- Job: closes a hand hole in the side of a vacuum box, and comes off for cleaning with one hand tool.
- Datum: the centre of the hole, which is 100 x 100 mm with 10 mm corner radii.
- The wall has eight M5 threads, at the corners and side middles of a 122 mm square.
- A 2 mm rubber frame lies between, pressed by 0.3 mm; it needs even support from the hole's edge to beyond the screws.
- The wall is flat for 80 mm above and 100 mm below the centre.
- Load: 100 mbar below atmosphere inside.
- Hands touch it; indoor air with carton dust.
- Two per gripper, 60 a year.

Suction pulls the cover onto its seal, so it only has to stay flat. Taken as a plate on a 122 mm square, 3 mm aluminium bows by 0.0443 x 0.01 x 122⁴ / (70,000 x 3³) = 0.05 mm, well inside the rubber's 0.3 mm of squeeze. The stress is about 5 MPa.

It is a flat laser-cut blank of 5052 sheet, tumbled to take the burr off and powder coated. A folded rim would add stiffness that nothing needs. The outline is 144 mm square: 11 mm beyond the screws' centres, with 11 mm corners about them, so that the rubber is backed on both sides of every screw. The eight holes are 5.5 mm, which gives the M5 screws 0.25 mm of play all round.

The model, in build123d:

```python
"""Inspection cover."""

from build123d import *

CLEAR = {4: 4.5, 5: 5.5, 6: 6.6, 8: 9, 10: 11, 12: 13.5, 16: 17.5}
SHEET = 3
HATCH = 144
HATCH_SCREWS = 122
HATCH_HOLES = [(a * HATCH_SCREWS / 2, b * HATCH_SCREWS / 2) for a in (-1, 0, 1) for b in (-1, 0, 1) if a or b]


def hatch_outline():
    with BuildSketch() as outline:
        RectangleRounded(HATCH, HATCH, 11)
        with Locations(*HATCH_HOLES):
            Circle(CLEAR[5] / 2, mode=Mode.SUBTRACT)
    return outline.sketch


with BuildPart() as cover:
    extrude(hatch_outline(), SHEET)

result = cover.part
```
